Please design the base of a 3.9 kg benchtop centrifuge, 4,000 a year. Sizes are in mm from the rotor's axis and the bench, y rearward.

- Feet: 31 across, at (±86, ±77), tops at z 10.5, M4 studs upward.
- Chassis plate: underside at z 17, M4 screws from below at (±58, ±70).
- Housing: meets you at z 41.5 on a rounded square 267 x 260, corners R85. Its wall is only 1.2 thick up to z 44.3, so a locating edge can stand inside it. Its screw bosses end at z 80, (±110, ±72), for 3.5 x 13 tapping screws from below. From the seam its walls lean in to a round rim, R123 at z 156. At the rear its spine, a hollow ridge 63 wide at the seam with 2 thick walls, stands out to y 136; carry it on downward.
- Mains inlet: snaps into a 47.5 x 27.5 opening in a 2 thick panel, centre z 28.5, at y 136. The housing is notched there, 57.6 wide up to z 48.3.
- Release pull: 5.6 hole through 2.5, at (64, -98).

Cooling air enters here. Mains is inside, and spills run down the outside.

The base carries everything and encloses mains, so it is injection moulded in flame-rated ABS with a 2.5 mm floor.

The inlet's opening reaches z 42.25, above the seam at 41.5. A 57 mm tongue therefore rises to z 48 and closes the opening within one part. Its brow stands out 6 mm, stiffens the thin strip over the inlet and sheds drips.

Four posts rise to z 80 to meet the housing's bosses. They are cored 7.2 mm from below, so short screws reach the top and the walls stay about 2 mm. Four lower bosses hold the plate at z 17, and ribs between them stiffen the floor.

A lip 2.5 mm high locates the housing. A 2 mm deep ring round each foot keeps it from shifting sideways.

Air enters through eighteen slots in the belly and nine near the front, all 3 mm wide and on the underside, away from spills. One slide forms the inlet's opening; the rest pulls straight.

CAD program (CadQuery, mm):

```python
"""Base."""

import cadquery as cq
from math import atan2, cos, radians, sin, tan

WALL = 2.5
CASE_W, CASE_D, CASE_CORNER, SEAM_Z = 267, 260, 85, 41.5
RIM_R = 123
RIM_Z = 156
FLOOR_Z, BAND_Z, TUCK = 10.5, 29.5, 11
BELLY_R, BELLY_Z = 62.5, 5.5
LAP_W, LAP_H = 1.2, 2.5
FOOT_D, FOOT_GRID = 31, (172, 154)
POST_GRID, POST_Z = (220, 144), 80
SPINE_W = 63
SPINE_Y = 136
SPINE_WALL = 2
INLET_CUT, INLET_Z, TONGUE_W, TONGUE_Z = (47.5, 27.5), 28.5, 57, 48  # takes an IEC 60320 C14 inlet
BAY_DRAFT, BROW = 0.6, 6  # the brow stiffens the wall over the inlet and sheds drips
PLATE_Z = 17
PLATE_GRID = (116, 140)
STRIKER_X = 50
STRIKER_Y = -104.7
PULL_X = 15.5
PULL_STEM = 5.5


def grid(dx, dy):
    return [(i * dx / 2, j * dy / 2) for i in (-1, 1) for j in (-1, 1)]


FEET = grid(*FOOT_GRID)
POSTS = grid(*POST_GRID)
PLATE_SCREWS = grid(*PLATE_GRID)
LOCK_ANGLE = atan2(STRIKER_X, -STRIKER_Y)
PULL_AT = (STRIKER_X + PULL_X * cos(LOCK_ANGLE), STRIKER_Y + PULL_X * sin(LOCK_ANGLE))


def pegs(places, z, d, height, draft=1):
    """Bosses or cored holes, d across at z, that widen by their draft up or down from there."""
    cone = cq.Solid.makeCone(d / 2, d / 2 + abs(height) * tan(radians(draft)), abs(height))
    if height < 0:
        cone = cone.moved(cq.Location((0, 0, 0), (1, 0, 0), 180))
    return cq.Workplane(origin=(0, 0, z)).pushPoints(places).eachpoint(lambda loc: cone.moved(loc), True)


def block(width, y0, y1, z0, z1, draft=1, x=0):
    """A box that narrows by its draft from z0 toward z1."""
    box = cq.Workplane().rect(width, y1 - y0).extrude(abs(z1 - z0), taper=draft)
    if z1 < z0:
        box = box.rotate((0, 0, 0), (1, 0, 0), 180)
    return box.translate((x, (y0 + y1) / 2, z0))


def square(inset, z):
    """The case's rounded square, edge by edge from the right side."""
    x, y = CASE_W / 2 - CASE_CORNER, CASE_D / 2 - CASE_CORNER
    arcs = [
        cq.Edge.makeCircle(CASE_CORNER - inset, cq.Vector(cx, cy, z), angle1=90 * i, angle2=90 * i + 90)
        for i, (cx, cy) in enumerate(((x, y), (-x, y), (-x, -y), (x, -y)))
    ]
    edges = []
    for i, arc in enumerate(arcs):
        edges += [cq.Edge.makeLine(arcs[i - 1].endPoint(), arc.startPoint()), arc]
    return cq.Wire.assembleEdges(edges)


def tray(*rows):
    return cq.Workplane(obj=cq.Solid.makeLoft([square(*row) for row in rows], True))


def shell(inset):
    """The housing's body, from the rounded square at the seam to the round rim."""
    a, b = [180 * (size - 2 * CASE_CORNER) / square(0, SEAM_Z).Length() for size in (CASE_D, CASE_W)]
    spans = ((-a, a), (a, 90 - b), (90 - b, 90 + b), (90 + b, 180 - a))
    rim = cq.Wire.assembleEdges([
        cq.Edge.makeCircle(RIM_R - inset, cq.Vector(0, 0, RIM_Z), angle1=half + start, angle2=half + end)
        for half in (0, 180)
        for start, end in spans
    ])
    return cq.Workplane(obj=cq.Solid.makeLoft([square(inset, SEAM_Z), rim], True))


def inlet_bay(inset):
    """The foot of the spine; its back is an even panel for the inlet's snaps."""
    behind = (
        cq.Workplane()
        .box(200, 50, 200, centered=(True, False, True))
        .rotate((0, 0, 0), (1, 0, 0), -BAY_DRAFT)
        .translate((0, SPINE_Y - inset, SEAM_Z))
    )
    return block(SPINE_W - 2 * inset, 100, 145, SEAM_Z, FLOOR_Z + inset * WALL / SPINE_WALL).cut(behind)


floor = FLOOR_Z + WALL
base = tray((TUCK, FLOOR_Z), (0.3, BAND_Z), (0, SEAM_Z)).edges("<Z").fillet(3)
base = base.union(inlet_bay(0)).union(pegs([(0, 0)], BELLY_Z, 2 * BELLY_R - 2, 6, 10))
base = base.edges("<Z").fillet(2)

# locating lip
below = cq.Workplane().box(2 * CASE_W, 2 * CASE_D, SEAM_Z + LAP_H, centered=(True, True, False))
base = base.union(shell(LAP_W + 0.2).intersect(below))
base = base.cut(tray((TUCK + 1.5, floor), (3.5, BAND_Z), (3.3, SEAM_Z + LAP_H)))
flare = 2 * (TONGUE_Z - SEAM_Z) * tan(radians(1))
base = base.cut(inlet_bay(SPINE_WALL)).cut(block(SPINE_W + flare, 120, 135, TONGUE_Z, SEAM_Z))
base = base.cut(pegs([(0, 0)], BELLY_Z + WALL, 2 * BELLY_R - 6, 6, 10))

brow = (
    cq.Workplane("YZ")
    .polyline([
        (SPINE_Y - SPINE_WALL, SEAM_Z),
        (SPINE_Y, SEAM_Z),
        (SPINE_Y, TONGUE_Z - 2.2),
        (SPINE_Y + BROW, TONGUE_Z - 1.8),
        (SPINE_Y + BROW, TONGUE_Z),
        (SPINE_Y - SPINE_WALL + 0.1, TONGUE_Z),
    ])
    .close()
    .extrude(TONGUE_W / 2, both=True)
)
inlet = (
    cq.Workplane()
    .box(INLET_CUT[0], WALL, INLET_CUT[1])
    .edges("|Y")
    .fillet(2)
    .translate((0, -WALL / 2, INLET_Z - SEAM_Z))
    .rotate((0, 0, 0), (1, 0, 0), -BAY_DRAFT)
    .translate((0, SPINE_Y, SEAM_Z))
)
base = base.union(brow).cut(inlet)

foot_ring = (
    cq.Workplane("XZ")
    .polyline([
        (FOOT_D / 2 + 0.2, 0),
        (FOOT_D / 2 + 0.3, -2),
        (FOOT_D / 2 + 1.7, -2),
        (FOOT_D / 2 + 1.8, 0),
    ])
    .close()
    .revolve(360, (0, 0, 0), (0, 1, 0))
)
for x, y in FEET:
    base = base.union(foot_ring.translate((x, y, FLOOR_Z)))

# ribs and bosses
for y in (-PLATE_GRID[1] / 2, PLATE_GRID[1] / 2):
    base = base.union(block(POST_GRID[0], y - 0.8, y + 0.8, floor, PLATE_Z - 1))
for x, _ in FEET[1::2]:
    base = base.union(block(1.6, -PLATE_GRID[1] / 2, PLATE_GRID[1] / 2, floor, PLATE_Z, x=x))
base = base.union(pegs(POSTS, POST_Z, 11, floor - 1 - POST_Z))
base = base.union(pegs(PLATE_SCREWS, PLATE_Z, 13.5, floor - 1 - PLATE_Z))
base = base.cut(pegs(POSTS, POST_Z - WALL, 7.2, -POST_Z)).cut(pegs(PLATE_SCREWS, PLATE_Z - WALL, 9, -10))
base = base.cut(pegs(POSTS, POST_Z, 3.9, -4)).cut(pegs(PLATE_SCREWS, PLATE_Z, 4.5, -4))
base = base.cut(pegs(FEET, floor, 4.3, -WALL)).cut(pegs([PULL_AT], floor, PULL_STEM + 0.1, -WALL))

# vents
belly_vents = (
    cq.Workplane(origin=(0, 0, BELLY_Z))
    .polarArray(BELLY_R - 18, 10, 360, 18)
    .slot2D(22, 3)
    .extrude(floor - BELLY_Z)
)
front_vents = (
    cq.Workplane(origin=(0, -95, BELLY_Z))
    .rarray(8, 1, 9, 1)
    .slot2D(24, 3, 90)
    .extrude(floor - BELLY_Z)
)
base = base.cut(belly_vents).cut(front_vents)

result = base
```
